- Closes the front of a small tracked robot's hull and carries its front fittings. It may brush tree trunks, in mud and rain.
- Datum: centreline, underside of the hull floor, front ends of the side walls.
- Side walls: outer faces 520 mm apart. Floor and top sheet will be cut to follow the panel; the top sheet's underside is 217.3 mm up.
- Room: up to 95 mm ahead of the wall ends.
- Two headlights, 264 mm apart, 108 mm up: M68 thread, 84 mm bezel.
- Camera on the centreline, 171 mm up: two M4 screws 64 mm apart, and a plug that needs a 20 mm hole.
- On each side, outboard of the headlights: a rod aerial (6.35 mm thread, 12 mm flange) and a lead in a grommet (14 mm hole, 20 mm flange).
- 30 a year.

Square corners would catch on trunks. So the panel is one strip of 2.66 mm S235, laser-cut and bent four times by 45 degrees, which gives a 50 mm chamfer at each corner. It can be welded to the walls, floor and top sheet.

The front lies 82 mm ahead of the wall ends. The bends have a 22 mm inside radius. About 400 mm of flat front remains, and the two bezels span 348 mm. Each chamfer keeps about 50 mm of flat. The grommet hole sits 8 mm to one side of its middle and the aerial hole 8 mm to the other, 76 mm lower, so both flanges lie fully on flat metal.

The lamp holes are 69 mm, which passes the M68 thread. A straight leg of about 22 mm behind the last bend meets each wall for a plain butt weld. All holes are cut in the flat blank.

The part in build123d (millimetres):

```python
"""Nose panel. x = 0 is the centreline and +x the robot's left, y runs rearward, z is up.
The front ends of the side walls lie at y = 10, the underside of the hull floor at z = 120."""

import math
from build123d import *

SIDES = (1, -1)  # left, right
SHEET = 2.66
CLEAR = {3: 3.4, 4: 4.5, 5: 5.5, 6: 6.6, 8: 9, 10: 11}  # clearance holes
HULL_HALF, HULL_FRONT, HULL_BOTTOM, DECK_Z = 260, -72, 120, 340
NOSE_CHAMFER = 50
NOSE_R = 22
NOSE_SEAM = 10
WALL_TOP = DECK_Z - SHEET
LAMP_X = 132
LAMP_Z = 228
LAMP_THREAD = 68
POD_Z = 291
POD_EYE_X = 32
POD_HOLE = 20  # passes the camera's USB-A plug
AERIAL_Z = 236
AERIAL_ALONG = -8
AERIAL_HOLE = 6.5
GROMMET_Z = 312
GROMMET_ALONG = 8
GROMMET_HOLE = 14
UP = (0, 0, 1)


def outline(corners, plane=Plane.XY):
    """A polygon through (x, y) or (x, y, corner radius)."""
    with BuildSketch(plane) as sketch:
        with BuildLine():
            Polyline(*[c[:2] for c in corners], close=True)
        make_face()
        for x, y, radius in (c for c in corners if len(c) > 2):
            fillet(sketch.vertices().sort_by_distance((x, y, 0))[0], radius)
    return sketch.sketch


def strip(path, thickness, radius, plane=Plane.XY):
    """The edge of a bent sheet: one face follows the path, and the metal lies to its left."""
    points = [Vector(*p) for p in path]
    ways = [(b - a).normalized() for a, b in zip(points, points[1:])]
    near, far = [], []
    for point, before, after in zip(points, [ways[0], *ways], [*ways, ways[-1]]):
        left, turn = Vector(-(before + after).Y, (before + after).X), before.cross(after).Z
        other = point + left * (thickness / (1 + before.dot(after)))
        radii = [(), ()] if abs(turn) < 1e-6 else [(radius + thickness,), (radius,)][::1 if turn > 0 else -1]
        near.append((point.X, point.Y, *radii[0]))
        far.append((other.X, other.Y, *radii[1]))
    return outline(near + far[::-1], plane)


def on_chamfer(side, along, z, depth=0):
    """On a chamfer of the nose, z pointing out of it and y up."""
    middle = Vector(side * (HULL_HALF - NOSE_CHAMFER / 2), HULL_FRONT + NOSE_CHAMFER / 2, z)
    out, run = Vector(side, -1, 0).normalized(), Vector(side, 1, 0).normalized()
    return Location(Plane(middle + run * along - out * depth, x_dir=run * side, z_dir=out))


def nose_path(inset=0):
    """The nose seen from above, from the right seam to the left."""
    x, y, cut = HULL_HALF - inset, HULL_FRONT + inset, NOSE_CHAMFER - inset * (2 - math.sqrt(2))
    return [(-x, NOSE_SEAM), (-x, y + cut), (cut - x, y), (x - cut, y), (x, y + cut), (x, NOSE_SEAM)]


with BuildPart() as part:
    extrude(strip(nose_path(), SHEET, NOSE_R, Plane.XY.offset(HULL_BOTTOM)), WALL_TOP - HULL_BOTTOM, UP)
    with BuildSketch(Plane.XZ.offset(-HULL_FRONT)):
        with Locations(*[(side * LAMP_X, LAMP_Z) for side in SIDES]):
            Circle(LAMP_THREAD / 2 + 0.5)
        with Locations((0, POD_Z)):
            Circle(POD_HOLE / 2)
        with Locations(*[(side * POD_EYE_X, POD_Z) for side in SIDES]):
            Circle(CLEAR[4] / 2)
    extrude(amount=-SHEET, mode=Mode.SUBTRACT)
    for side in SIDES:
        with Locations(on_chamfer(side, AERIAL_ALONG, AERIAL_Z)):
            Hole(AERIAL_HOLE / 2, SHEET + 1)
        with Locations(on_chamfer(side, GROMMET_ALONG, GROMMET_Z)):
            Hole(GROMMET_HOLE / 2, SHEET + 1)

result = part.part
```
